Each of thirty rod heaters in an aluminium plate is held at its rear end only, so that it can grow along its bore. This part holds it there and earths it.
- The rod's sheath is 304 stainless tube of 16 outside. It stands 6 out of the plate's flat, bare rear face.
- One M6 screw, with a washer of 14, goes into the plate 22 to the side of the rod's axis, at the same height.
- The plate's rim overhangs the rear face 13 above the axis. The next rod is 130 away.
- The joint must carry fault current from the sheath to the plate, and the sheath must not turn or creep out. The rod weighs about 1 kg, and its bore bears that weight.
- 300 °C at the plate.
- A heater is changed from the rear by undoing the one screw.
- 600 a year.

With a single screw to the side, the natural shape is a flat link with two holes. It is 44 long, 22 wide and 2 thick. Half its width is 11, so it passes under the rim with 2 to spare.

The sheath goes through a 16.2 hole and is welded in. The sheath stands 4 beyond the link, so the weld can lie on the outer side and leave the seat flat. The screw presses that bare seat on the bare plate, which makes the earth path without a separate wire. Between the sheath and the screw's washer there are 22 - 8 - 7 = 7 for the weld.

The screw's hole is 7, so an M6 still enters when its thread is half a millimetre out of place.

304 welds to the sheath and needs no paint, which would spoil the contact and burn at 300 °C. The outline and both holes are laser-cut in one go, and nothing has to be bent.

The model, in FreeCAD:

```python
"""Element flange."""

import FreeCAD as App
import Part
from FreeCAD import Vector

WELD_PLAY = 0.2  # of the sheath in its hole, on the diameter
SHEATH_D = 16
FLANGE_W = 22
FLANGE_T = 2
FLANGE_SCREW_X = 22
CLEARANCE = {4: 4.5, 6: 7, 8: 9, 10: 11}


def slot(length, width, height):
    """Slot along x, from the origin to the centre of its far end."""
    r = width / 2
    outline = Part.Wire([
        Part.LineSegment(Vector(0, -r, 0), Vector(length, -r, 0)).toShape(),
        Part.Arc(Vector(length, -r, 0), Vector(length + r, 0, 0), Vector(length, r, 0)).toShape(),
        Part.LineSegment(Vector(length, r, 0), Vector(0, r, 0)).toShape(),
        Part.Arc(Vector(0, r, 0), Vector(-r, 0, 0), Vector(0, -r, 0)).toShape(),
    ])
    return Part.Face(outline).extrude(Vector(0, 0, height))


flange = slot(FLANGE_SCREW_X, FLANGE_W, FLANGE_T)
flange = flange.cut(Part.makeCylinder((SHEATH_D + WELD_PLAY) / 2, FLANGE_T))
flange = flange.cut(Part.makeCylinder(CLEARANCE[6] / 2, FLANGE_T, Vector(FLANGE_SCREW_X, 0, 0)))

result = flange
Part.show(result)
```
